In a slope mower a belt runs from the engine's crankshaft to a cross shaft that rises and falls with the cutting head, and this arm swings about the crankshaft's axis and holds the cross shaft at a constant 480.2 mm. With the axis as datum and x toward the cross shaft, it receives a pivot hub with a 30 mm spigot at the origin, a bearing tube with a 60 mm spigot and four M8 screws on a 78 mm circle at x = 480.2, a 16 mm idler pin at (262, 48), a welded seat for the idler's spring at (155, 77), and M6 guard posts at (230, -40), (440, 98) and (540, 58). The belt runs 31.5 mm in front of the arm on 140 mm pulleys and pulls with about 900 N at 41 N m; behind the arm the frame wall is 8.5 mm away, a 180 mm wide shroud round the crank pulley stands on its front, the head's hinge plate moves in the arm's own plane and comes as near as y = 112 at x = 404, and 300 are needed a year.

Holding one distance, with the hub and the bearing tube on the back and the belt's idler, posts and shroud on the front, calls for a flat plate. A laser places all the holes in one setting, so the centre distance needs no adjustment. I use 6 mm S235, zinc plated after its hub, shroud, idler pin and spring seat are welded in.

The belt pulls 34.5 mm from the plate's middle, so 900 N bends it with 31 N m. The weakest section runs through the 60 mm bore and two screw holes. About 120 mm of width is left there, which gives 43 MPa before the bearing tube's flange helps.

The outline follows the belt, but between x = 284 and 425 it is cut back to y = 104 to 108, which clears the head's hinge plate by at least 4 mm. It is 188 mm wide round the crank pulley, so the shroud has a 4 mm ledge to be welded on, and it reaches just far enough past the cross shaft to hold the last guard post. A folded or ribbed arm would be stiffer, but ribs behind would have less than 8.5 mm of room before the wall, and ribs in front would crowd the belt.

CAD program (FreeCAD, mm):

```python
"""Inner arm."""

from math import cos, dist, radians, sin, tan

import FreeCAD as App
import Part
from FreeCAD import Vector

CLEAR = {3: 3.4, 4: 4.5, 5: 5.5, 6: 6.6, 8: 9, 10: 11, 12: 13.5}  # clearance holes, ISO 273


def polar(r, angle, about=(0, 0)):
    return about[0] + r * cos(radians(angle)), about[1] + r * sin(radians(angle))


def ring_of(r, count, first=45, about=(0, 0)):
    return [polar(r, first + k * 360 / count, about) for k in range(count)]


PIN_D = 16
CRANK = (-175, 234)
KNEE = (-495, 592)
INNER_LENGTH = dist(CRANK, KNEE)
ARM_T = 6
ARM_HUB = (50, 8, 30)
KNEE_BOLTS = ring_of(39, 4, 0)
SPIGOT_D = 60
INNER_POSTS = ((230, -40), (440, 98), (540, 58))
TENSIONERS = {"gear": ((75, 305), 192, 1), "drive": ((-275, 372), -66, 1), "knee": ((262, 48), -11, -1)}


def wire(points):
    """A closed outline; the third number rounds that corner."""
    spots, ends = [Vector(x, y, 0) for x, y, r in points], []
    for k, (x, y, r) in enumerate(points):
        here = spots[k]
        a = (spots[k - 1] - here).normalize()
        b = (spots[(k + 1) % len(spots)] - here).normalize()
        half = a.getAngle(b) / 2
        ends.append((here + a * (r / tan(half)), here + (a + b).normalize() * (r / sin(half) - r),
                     here + b * (r / tan(half))))
    edges = []
    for this, after in zip(ends, ends[1:] + ends[:1]):
        edges.append(Part.Arc(*this).toShape())
        edges.append(Part.LineSegment(this[-1], after[0]).toShape())
    return Part.Wire(edges)


def circle(d, spot=(0, 0)):
    return Part.Wire(Part.makeCircle(d / 2, Vector(spot[0], spot[1], 0)))


def holes(d, spots):
    return [circle(d, spot) for spot in spots]


def plate(outline, t, cuts):
    """A flat piece."""
    up = Vector(0, 0, t)
    return Part.Face(wire(outline)).extrude(up).cut([Part.Face(c).extrude(up) for c in cuts])


def pin_hole(spot):
    """The hole in which a lever's pin is welded."""
    return circle(PIN_D + 0.3, spot)


def shifted(spots, about):
    return [(u + about[0], v + about[1]) for u, v in spots]


outline = [(-39, -94, 20), (120, -94, 20), (344, -84, 20), (526, -76, 20), (565, -28, 20), (569, 53, 20), (472, 127, 15),
           (425, 108, 20), (284, 104, 10), (269, 128, 4), (-39, 94, 20), (-94, 39, 20), (-94, -39, 20)]
cuts = [circle(SPIGOT_D + 0.3, (INNER_LENGTH, 0)), *holes(CLEAR[8], shifted(KNEE_BOLTS, (INNER_LENGTH, 0))),
        *holes(CLEAR[6], INNER_POSTS), pin_hole(TENSIONERS["knee"][0]), circle(ARM_HUB[2] + 0.3)]

result = plate(outline, ARM_T, cuts)
Part.show(result)
```
